We need a cushion for the end of a slide's outward stroke. It lies on the fixed member's web, under the moving intermediate member, and is fitted before that member goes in.

With x from the back of the fixed member, y rearward from its front end and z from mid-height:
- The web's face is at x = 1.2. A steel tab 13 mm wide stands on it, y = 132.8 to 134, up to x = 3.6, with a bend in front of its root from y = 131.6.
- The moving member's underside forms a roof at x = 4.0, with walls outside z = ±9.6.
- A screw head ends at y = 128.8.
- Two steel prongs, z = ±4.2 to ±8.8, arrive from the rear and should meet the cushion at y = 163.8. From there they may run on by less than 6 mm, where the slide's ball retainers strike their stops. Their bends are above x = 2.8.

They bring 0.68 J, and the force should stay under 300 N. Room temperature, 50,000 a year, and no tools to fit it.

The room is flat and long, so the pad works in compression along its length. It is a TPU moulding 34.3 × 17.6 × 2.4 mm, wide enough to meet both prongs over their full width.

About 30 mm lie between the steel tab and the prongs. A give of 5 mm is 17% of that, and the peak is 2 × 0.68 / 0.005 = 270 N. Real stiffness depends on the grade and has to be tested.

For fastening, a window of 13 × 2.4 mm drops over the tab and its bend. Once the moving member is in, its roof is only 0.4 mm above the pad, while the tab reaches 2.4 mm into it, so the pad cannot climb off. It needs no glue or screw.

The front edge stays 0.7 mm behind the screw head. The rear upper edge has a 0.4 mm chamfer for the bends of the prongs.

CAD program (FreeCAD, mm):

```python
"""Stop pad. Hooked over its tab, and shut in under the intermediate member's ridge."""

import FreeCAD as App
import Part
from FreeCAD import Vector

MIDDLE_TRAVEL = 215
FRONT_SCREWS = (65, 125)
OUTER_T = 1.2
MIDDLE_T = 1.2
MIDDLE_REAR = 380
PAD_TAB = (134, 1, 13, 3, 0.5)  # backs the stop pad
PAD_W, PAD_T, PAD_FRONT, PAD_REAR = 17.6, 2.4, FRONT_SCREWS[1] + 4.5, MIDDLE_REAR - MIDDLE_T - MIDDLE_TRAVEL

face, _, width, _, _ = PAD_TAB
slot = Part.makeBox(PAD_T, 2 * OUTER_T, width, Vector(OUTER_T, face - 2 * OUTER_T, -width / 2))

pad = Part.makeBox(PAD_T, PAD_REAR - PAD_FRONT, PAD_W, Vector(OUTER_T, PAD_FRONT, -PAD_W / 2))
corners = [e for e in pad.Edges if e.BoundBox.XLength > PAD_T / 2]
pad = pad.makeFillet(0.5, corners)
rim = [e for e in pad.Edges if e.CenterOfMass.x > OUTER_T + PAD_T - 0.01]
pad = pad.makeChamfer(0.4, rim)  # room for the prongs' bends
pad = pad.cut(slot)

result = pad
Part.show(result)
```
